This shaft carries a servo motor's rotor at 6,000 rpm and delivers up to 34 Nm, with 638 N sideways at the middle of its output end and 121 N along it either way; 1,500 a year. Rearward from the flange face it meets a lip seal (25 mm) from 2 to 9 mm, bearing 6205 (25 mm bore) from 11.5 to 26.5, held both ways, a rotor core of 30 mm bore from 55.5 to 175.5 with an inward tongue 5.9 mm wide and 2 mm high, a 6 mm ring of 29.9 mm bore at each end of it, bearing 6203 (17 mm bore) from 201 to 213, and a resolver rotor of 9.52 mm bore from 220.2 to 236.2, then an M8 x 1 nut. Ahead of the face the customer needs 19 mm k6 by 40 mm, a 6 x 6 x 32 key and an M6 thread; tongue and resolver keyway, 2 mm wide, share one angle.

The keyed output end is the weakest section. Taken as a 15.5 mm round, it sees 47 MPa of shear from 34 Nm and, at the keyway's inner end, 28 MPa of bending from the side load 16 mm away, which C45 carries easily. C45 also takes induction hardening where the seal lip rubs at 7.9 m/s.

It is turned from bar, and the seats are ground between centres, with a relief at their shoulders for the wheel. Diameters fall toward both ends from a 34 mm collar, so everything slides on from its own side. The front ring of the core stops against that collar.

The front bearing sits between a 31 mm shoulder and a circlip groove, which hold it both ways. The core's seat is 29.95 mm, leaving room for retaining compound. Its keyway is open to the rear, so the tongue can slide in. A 2 mm dowel hole in line with that keyway clocks the resolver to the magnets.

CAD program (CadQuery, mm):

```python
"""Shaft."""

import math
import cadquery as cq

LEAD_IN = 0.5
TAP_DRILL = {2.5: 2.05, 4: 3.3, 5: 4.2, 6: 5}
PITCH = {2.5: 0.45, 4: 0.7, 5: 0.8, 6: 1, 8: 1}
DRILL_POINT = 140
SEAT_LEAD = 1  # length of the lead-in of a seat
FRONT_BEARING = (25, 52, 15, 33.6)  # 6205
REAR_BEARING = (17, 40, 12, 24.4)  # 6203
FRONT_BEARING_AT = 11.5
REAR_BEARING_AT = 201
SHAFT_CLIP_GROOVE = 23.9
SHAFT_CLIP_SLOT = 1.3
STACK_AT = 56
SHEET = 0.35  # thin low-loss sheet for 300 Hz
SHEETS = 340
STACK = round(SHEETS * SHEET, 2)
CORE_SHEET = 0.5  # its field is steady
CORE_SHEETS = 240
CORE_L = CORE_SHEETS * CORE_SHEET
CORE_BORE = 30
CORE_PLAY = 0.05  # filled with retaining compound
RING_T = 6
SHAFT_END_D, SHAFT_END_L = 19, 40
KEY_B, KEY_L, KEY_DEPTH = 6, 32, 3.5
KEY_FIT = 0.02  # keyway P9
END_THREAD, END_THREAD_DEPTH = 6, 16
END_CENTRE_D, TAIL_CENTRE_D = 8, 3
SEAT_FIT = 0.01  # k6 seats
FRONT_SHOULDER_D = 31
COLLAR_D, COLLAR_L = 34, 6
CORE_KEYWAY_DEPTH = 2.3
REAR_SHOULDER_D = 22
RESOLVER_SHOULDER_D = 14
RESOLVER_SEAT_D = 9.5
PIN_D, PIN_L, PIN_PROUD, PIN_BEHIND = 2, 6, 1, 5  # ISO 2338: clocks the resolver's rotor to the magnets
PIN_DRILL = 1.9  # the pin stops where the reamed hole ends
END_CHAMFER = 0.8
RELIEF_R, RELIEF_DEPTH, RELIEF_FLOOR, RELIEF_L = 0.8, 0.3, 1.4, 2.5  # DIN 509 E
TAIL_THREAD, TAIL_L = 8, 10
TAIL_RELIEF_D, TAIL_RELIEF_W = 6.5, 1.5
RESOLVER_AT = 220
RESOLVER_L = 16
RESOLVER_GROWTH = 0.1  # its rotor stands back by half of what the warm frame outgrows the shaft
SHAFT_SETTLE = 0.1  # and by what the springs push the shaft forward, through the front bearing's play and its width's minus tolerance
CORE_AT = STACK_AT + (STACK - CORE_L) / 2
CORE_END = CORE_AT + CORE_L
FRONT_BEARING_END = FRONT_BEARING_AT + FRONT_BEARING[2]
REAR_BEARING_END = REAR_BEARING_AT + REAR_BEARING[2]
RESOLVER_END = RESOLVER_AT + RESOLVER_L
RESOLVER_SHOULDER = RESOLVER_AT + RESOLVER_GROWTH + SHAFT_SETTLE
NUT_SEAT = RESOLVER_SHOULDER + RESOLVER_L
PIN_AT = RESOLVER_SHOULDER + PIN_BEHIND
PIN_FLOOR = RESOLVER_SEAT_D / 2 + PIN_PROUD - PIN_L
CORE_SEAT_END = CORE_END + RING_T + SEAT_LEAD
TAIL_AT = NUT_SEAT - LEAD_IN
SHAFT_TAIL = RESOLVER_END + TAIL_L


def section(points):
    """Half the section of a round body, from (radius, z) points; a square corner given as (radius, z, fillet) is rounded."""
    half = cq.Workplane("XZ").moveTo(*points[0][:2])
    for before, point, after in zip(points, points[1:], points[2:] + points[:1]):
        if len(point) == 2:
            half = half.lineTo(*point)
        else:
            corner, fillet = cq.Vector(*point[:2]), point[2]
            start = corner + (cq.Vector(*before[:2]) - corner).normalized() * fillet
            end = corner + (cq.Vector(*after[:2]) - corner).normalized() * fillet
            half = half.lineTo(start.x, start.y).tangentArcPoint((end.x, end.y), relative=False)
    return half.close()


def ring(bore, outside, start, end):
    return section([(bore / 2, start), (outside / 2, start), (outside / 2, end), (bore / 2, end)]).revolve()


def drill_depth(size, depth):
    return depth + 2 * PITCH[size]


def tapped_hole(size, depth):
    """A blind thread that goes down from z = 0, over its drilled hole."""
    core, bottom = TAP_DRILL[size] / 2, -drill_depth(size, depth)
    point = core / math.tan(math.radians(DRILL_POINT / 2))
    return section([(0, 0), (size / 2, 0), (size / 2, -depth), (core, -depth), (core, bottom), (0, bottom - point)]).revolve()


def shaft_steps():
    """The shaft from the drive end to the tail: each diameter, where it ends, and whether it is ground."""
    return [(SHAFT_END_D + SEAT_FIT, 0, True), (FRONT_BEARING[0] + SEAT_FIT, FRONT_BEARING_END, True), (FRONT_SHOULDER_D, CORE_AT - RING_T - COLLAR_L, False),
            (COLLAR_D, CORE_AT - RING_T, False), (CORE_BORE - CORE_PLAY, CORE_SEAT_END, True), (REAR_SHOULDER_D, REAR_BEARING_AT, False),
            (REAR_BEARING[0] + SEAT_FIT, REAR_BEARING_END + SEAT_LEAD, True), (RESOLVER_SHOULDER_D, RESOLVER_SHOULDER, False), (RESOLVER_SEAT_D, TAIL_AT, True),
            (TAIL_THREAD, SHAFT_TAIL, False)]


def shaft_outline():
    """The turned outline as (radius, z), or (radius, z, fillet) at a root. Each step has a lead-in, each ground seat a relief at its shoulder."""
    def shoulder(small, large, z, way):  # from the smaller diameter, which lies toward way, up to the larger
        low, high = small[0] / 2, large[0] / 2
        root = [(low, z)]
        if small[2]:
            root = [(low, z + way * RELIEF_L), (low - RELIEF_DEPTH, z + way * RELIEF_FLOOR), (low - RELIEF_DEPTH, z, RELIEF_R)]
        elif high - low > LEAD_IN + RELIEF_R:
            root = [(low, z, RELIEF_R)]
        elif high - low < 2 * LEAD_IN:
            root = [(low, z + way * LEAD_IN)]
        return [*root, (high - LEAD_IN, z), (high, z - way * SEAT_LEAD)]

    steps = shaft_steps()
    points = [(steps[0][0] / 2 - END_CHAMFER, -SHAFT_END_L), (steps[0][0] / 2, END_CHAMFER - SHAFT_END_L)]
    for a, b in zip(steps, steps[1:]):
        points += shoulder(a, b, a[1], -1) if b[0] > a[0] else shoulder(b, a, a[1], 1)[::-1]
    return points + [(TAIL_THREAD / 2, SHAFT_TAIL - END_CHAMFER), (TAIL_THREAD / 2 - END_CHAMFER, SHAFT_TAIL)]


KEY_AT = -SHAFT_END_L / 2
KEYWAYS = [(SHAFT_END_D / 2 - KEY_DEPTH, KEY_AT - KEY_L / 2, KEY_AT + KEY_L / 2, KEY_B - KEY_FIT),  # floor, start, end, width
           (CORE_BORE / 2 - CORE_KEYWAY_DEPTH, CORE_AT - KEY_B / 2, CORE_SEAT_END + KEY_B, KEY_B)]


def pin_hole():
    """Reamed down to z = 0, over its drilled hole."""
    core, point = PIN_DRILL / 2, PIN_DRILL / 2 / math.tan(math.radians(DRILL_POINT / 2))
    return section([(0, PIN_L), (PIN_D / 2, PIN_L), (PIN_D / 2, 0), (core, 0), (core, -LEAD_IN), (0, -LEAD_IN - point)]).revolve()


cone, outline = math.tan(math.radians(60)), [(0, -SHAFT_END_L), *shaft_outline(), (0, SHAFT_TAIL)]
shaft = (
    section(outline).revolve()
    .cut(ring(SHAFT_CLIP_GROOVE, COLLAR_D, FRONT_BEARING_AT - SHAFT_CLIP_SLOT, FRONT_BEARING_AT))
    .cut(ring(TAIL_RELIEF_D, COLLAR_D, TAIL_AT, TAIL_AT + TAIL_RELIEF_W))
    # DIN 332 D: the thread that draws a coupling on
    .cut(tapped_hole(END_THREAD, END_THREAD_DEPTH).rotate((0, 0, 0), (1, 0, 0), 180).translate((0, 0, -SHAFT_END_L)))
    .cut(section([(0, -SHAFT_END_L), (END_CENTRE_D / 2, -SHAFT_END_L), (0, END_CENTRE_D / 2 * cone - SHAFT_END_L)]).revolve())
    .cut(section([(0, SHAFT_TAIL), (TAIL_CENTRE_D / 2, SHAFT_TAIL), (0, SHAFT_TAIL - TAIL_CENTRE_D / 2 * cone)]).revolve())
)
for floor, start, end, width in KEYWAYS:
    plane = cq.Plane(origin=(0, floor, (start + end) / 2), xDir=(0, 0, 1), normal=(0, 1, 0))
    shaft = shaft.cut(cq.Workplane(plane).slot2D(end - start, width).extrude(KEY_B))
shaft = shaft.cut(pin_hole().rotate((0, 0, 0), (1, 0, 0), -90).translate((0, PIN_FLOOR, PIN_AT)))

result = shaft
```
